When a 60 A, 480 V switch opens, an arc follows each contact blade upward. A stack of five level plates per pole must pull that arc in, split it and cool it. This is the plate.

- The plates stand at 8 mm pitch between two upright insulating boards. The boards are 1.5 mm thick, with 22 mm between their inner faces.
- Each board has a slot 11.2 x 1.7 mm for each plate, centred on the stack. The plates must hold the boards together.
- The blade is 2.5 mm thick. It enters the stack from one end, midway between the boards, and sweeps up through all five levels. Its tip comes to 4.8 mm from the slots' centre line.
- Cell walls stand 42.5 mm from that line on the blade's side and 31 mm on the other.
- Indoors, dry.
- 22,500 a year; tooling must pay back within two years.

Steel attracts an arc, because it gives the arc's magnetic field an easier path. The plate is therefore 1.5 mm DC01, zinc plated. With 22,500 identical flat pieces a year, it is made in a blanking die.

A notch lets the blade through and leads the arc inward. It is 12 mm wide at the edge and narrows to 5 mm at the stack's centre line, 21 mm deep. Its bottom lies 4.8 mm beyond the blade's tip, so there is steel ahead of the arc to draw it off the blade. At the tip the blade has about 2 mm of air on each side. The notch's inner corners have a 2 mm radius.

The body is 42 x 22 mm, and its width sets the distance between the boards. A 10 mm tongue on each side passes through the board's slot and is spread to 13 mm outside. As the slot is 11.2 mm long, the tongue cannot pull back, and the stack holds itself together without screws.

The part in CadQuery (millimetres):

```python
"""Arc plate. A notched steel splitter; its two tongues are spread outside the boards."""

import cadquery as cq

SHEET = 1.5
BOARD = 1.5
CHUTE_L = 42
CHUTE_W = 22
TONGUE = 10
STAKE_W, STAKE_H = 13, 1.25
staked = True

across = CHUTE_W + 2 * BOARD
tongues = cq.Workplane("XY").rect(
    TONGUE, across if staked else across + 2 * STAKE_H * STAKE_W / TONGUE
).extrude(SHEET)
notch = (
    cq.Workplane("XY")
    .polyline([(0, -2.5), (CHUTE_L / 2, -6), (CHUTE_L / 2, 6), (0, 2.5)])
    .close()
    .extrude(SHEET)
    .edges("|Z")
    .edges("<X")
    .fillet(2)
)

plate = (
    cq.Workplane("XY")
    .rect(CHUTE_L, CHUTE_W)
    .extrude(SHEET)
    .edges("|Z")
    .fillet(1)
    .union(tongues)
    .cut(notch)
)
if staked:
    stakes = (
        cq.Workplane("XY")
        .rarray(1, across + STAKE_H, 1, 2)
        .rect(STAKE_W, STAKE_H)
        .extrude(SHEET)
    )
    plate = plate.union(stakes)

result = plate
```
